- Keeps grinding dust out of the gap between a fixed housing and the floating spindle that comes out of its rear.
- Datum: the housing's rear face, distances rearward.
- Housing side: a raised land with a 123 mm bore, 1.6 mm high, and a screwed clamp ring on top with a 115 mm bore. The opening in the housing is 94 mm.
- Spindle side: a smooth 80 mm sleeve; a garter spring of 1.5 mm section holds the boot there.
- Motion: the sleeve goes 10 mm straight back, or tilts 5° about a point 62 mm ahead of the datum. It then also retreats 5.2 mm, and moves 6.6 mm sideways at 14 mm behind the face.
- Resistance: as little as possible, since it falsifies the grinding force.
- Oil mist, grit, a sleeve up to 70 °C warmer than the room at full power, where the motor loses 390 W. The spindle sheds 5.7 W per °C there, but half of that at half speed, and the motor stops only when its winding reaches 150 °C.
- 300 a year.

A sliding seal would add friction exactly where the force must stay true, so this is a soft folded boot. Nitrile, as drawn, stands oil mist and, for long, about 100 °C, which is only 10 °C more than the sleeve reaches at full power in a 20 °C room. A room above 30 °C uses that up, and so does half speed: there a loss of 80 × 2.85 = 228 W is enough to bring the sleeve to 100 °C. So the rubber must change to hydrogenated nitrile (HNBR), which stands oil mist and about 150 °C. At 40 Shore A it bends easily, with walls of 1 mm, and 1.5 mm in the last run to the neck. Compression moulding suits 300 a year, with the mould parted at the rim and at the neck's lip.

From the rim the wall runs back 13 mm, turns in, comes forward to 1.5 mm from the housing face and runs back again to the neck. This double fold unrolls as the sleeve moves, so the rubber bends instead of stretching. The outer fold is 114 mm across and passes through the clamp ring.

The rim is a 2 mm bead. The land leaves it 1.6 mm, so the clamp ring squeezes it by a fifth and stops on metal.

The neck's bore is 78 mm, stretched onto 80. It is thick there, with a groove 14 mm behind the face for the garter spring.

The part in build123d (millimetres):

```python
"""Rear boot. Its rim lies on z = 0, the housing's rear face, and rearward is -z; its folds unroll as the spindle retreats."""

from build123d import *

BOOT_WALL = 1
BOOT_BEAD = 2
BOOT_GRIP = 1
NECK_D = 88
GARTER_D = 1.5
GARTER_GRIP = 0.3
LAND_BORE = 123
CREST_D, CREST_R, FOLD_D, FOLD_L, VALLEY_R, VALLEY_L = 114, 3.7, 99, 13, 2.5, 1.5
REAR_NECK_BORE, REAR_GRIP_AT, REAR_GARTER_AT, REAR_NECK_L = 85, 11, 14, 17
SLEEVE_D = 80


class Round(float):
    """Marks a corner of a section that is rounded rather than chamfered."""


def half_section(*corners):
    """The sketch of a round piece: corners (diameter, z), with a chamfer or a Round as third number."""
    with BuildSketch(Plane.XZ) as sketch:
        with BuildLine():
            Polyline(*[(d / 2, z) for d, z, *_ in corners], close=True)
        make_face()
        for d, z, size in (corner for corner in corners if len(corner) == 3):
            vertex = sketch.vertices().sort_by_distance((d / 2, z, 0))[0]
            (fillet if isinstance(size, Round) else chamfer)(vertex, float(size))
    return sketch.sketch


def top(z):
    return Pos(0, 0, z)


w, grip, rim = BOOT_WALL, SLEEVE_D - 2 * BOOT_GRIP, LAND_BORE - 0.4
with BuildPart() as boot:
    revolve(half_section(
        (CREST_D - 2 * w, 0), (rim, 0), (rim, -BOOT_BEAD), (CREST_D, -BOOT_BEAD, Round(0.5)), (CREST_D, -FOLD_L, Round(CREST_R)), (FOLD_D, -FOLD_L, Round(CREST_R)),
        (FOLD_D, -VALLEY_L - w, Round(VALLEY_R)), (NECK_D, -VALLEY_L - w, Round(VALLEY_R)), (NECK_D, -REAR_NECK_L, Round(1.5)), (grip, -REAR_NECK_L, Round(0.5)),
        (grip, -REAR_GRIP_AT, Round(1)), (REAR_NECK_BORE, -REAR_GRIP_AT, Round(1)), (REAR_NECK_BORE, -VALLEY_L, Round(VALLEY_R + w)), (FOLD_D + 2 * w, -VALLEY_L, Round(VALLEY_R + w)),
        (FOLD_D + 2 * w, w - FOLD_L, Round(CREST_R - w)), (CREST_D - 2 * w, w - FOLD_L, Round(CREST_R - w))), Axis.Z)
    with Locations(top(-REAR_GARTER_AT)):
        Torus(NECK_D / 2 + GARTER_GRIP / 2, GARTER_D / 2, mode=Mode.SUBTRACT)

result = boot.part
```
